Two stainless coolant tanks lie across a cooling unit, and both are open at their right-hand ends. Close them, and hold them in place. Origin: the front tank's front face, the tray's floor and the tanks' end plane.

Front tank: 100 mm square with a 5 mm wall, from x = 0 to 100 and z = 10 to 110. Rear tank: 50 x 60 mm with a 4 mm wall, from x = 200 to 250 and z = 114 to 174. The tray has M5 studs at x = 8 and 237, 20 mm outside the end plane. Its side wall stands 47 mm out, and its lid 181 mm up. The wall's top edge turns inward to 31 mm out, and the welded tanks are lowered in past it.

The coolant is PG25 at up to 3.5 bar, with a 9 bar proof test. Plug-in pumps push the tanks rearward; this end takes 0.5 kN at z = 60 and 0.5 kN at z = 144. 1,000 a year.

A single plate can close both tanks, tie them together and stand on the tray. It is stainless 304 like the tanks, so that it welds to them and resists the coolant: laser cut, folded once, TIG welded and passivated.

The larger opening sets the thickness. A 100 mm square plate, held at its edges, sees 0.308 × 0.9 × 100² / 4² = 173 MPa at 9 bar, so I take 4 mm. The plate stands at least 4 mm past the tanks' free edges, as a ledge for the weld.

Above the front tank it is cut away, and a sloping edge rises to the rear tank. The sheet below it stays whole and takes the pumps' push down to the foot. A 30 mm foot turns outward over the studs. They are 229 mm apart, so the push of 102 Nm lifts one by about 450 N. The 6.6 mm holes allow for weld distortion.

CAD program (CadQuery, mm):

```python
"""Right tank cap."""

import cadquery as cq

SKIN = 2
THICK = 4
CLEAR = {4: 4.5, 6: 6.6, 8: 9, 10: 11}  # clearance holes
DECK = 97
RUNNER = (40, 50, 3)
GLIDE = (30, 3)
BEND_Z = 296
BIG_BOSS_H = 15
MANIFOLD = (50, 60, 4)
CDU_Z = DECK + RUNNER[1] + GLIDE[1]
PUMP_L = 220
INLET_Z = 62
OUTLET_Z = BEND_Z - CDU_Z
PLUG_COLLAR = 21
PUMP_SOCKET_L = 45
STRAINER_L = 200
RESERVOIR = (100, 100, 5)
COLLECTOR = MANIFOLD
TANK_LAP = 4
TANK_FOOT = 30
TANK_STUD = 20
TANK_FRONT = PUMP_L - THICK + PLUG_COLLAR + PUMP_SOCKET_L + BIG_BOSS_H
COLLECTOR_X = TANK_FRONT + STRAINER_L + COLLECTOR[0] / 2
TANK_STUD_X = (TANK_FRONT + 8, COLLECTOR_X + 12)


def tank_cap():
    """Closes one end of both tanks, ties them together against the pumps' thrust, and is their foot.
    The front tank's front face is at x = 297, the tray's floor at z = 2 and the tanks' end plane at y = 0."""
    front, rear = TANK_FRONT - TANK_LAP, COLLECTOR_X + COLLECTOR[0] / 2 + TANK_LAP
    low, high = INLET_Z + RESERVOIR[1] / 2 + TANK_LAP, OUTLET_Z + COLLECTOR[1] / 2 + TANK_LAP
    inner_bend = ((front + rear) / 2, THICK, SKIN + THICK)
    p = (
        cq.Workplane("YZ", origin=(front, 0, 0))
        .polyline([
            (0, high),
            (0, SKIN),
            (TANK_FOOT, SKIN),
            (TANK_FOOT, SKIN + THICK),
            (THICK, SKIN + THICK),
            (THICK, high),
        ])
        .close()
        .extrude(rear - front)
        .edges(cq.selectors.NearestToPointSelector(inner_bend))
        .fillet(THICK)
        .faces("<Y")
        .edges("<Z")
        .fillet(2 * THICK)
    )
    notch = (
        cq.Workplane("XZ")
        .polyline([
            (front, low),
            (front + RESERVOIR[0] + 2 * TANK_LAP, low),
            (front + STRAINER_L, high),
            (front, high),
        ])
        .close()
        .extrude(-THICK)
    )
    studs = (
        cq.Workplane("XY", origin=(0, 0, SKIN))
        .pushPoints([(x, TANK_STUD) for x in TANK_STUD_X])
        .circle(CLEAR[6] / 2)
        .extrude(THICK)
    )
    return p.cut(notch).cut(studs)


result = tank_cap().mirror("XZ")
```
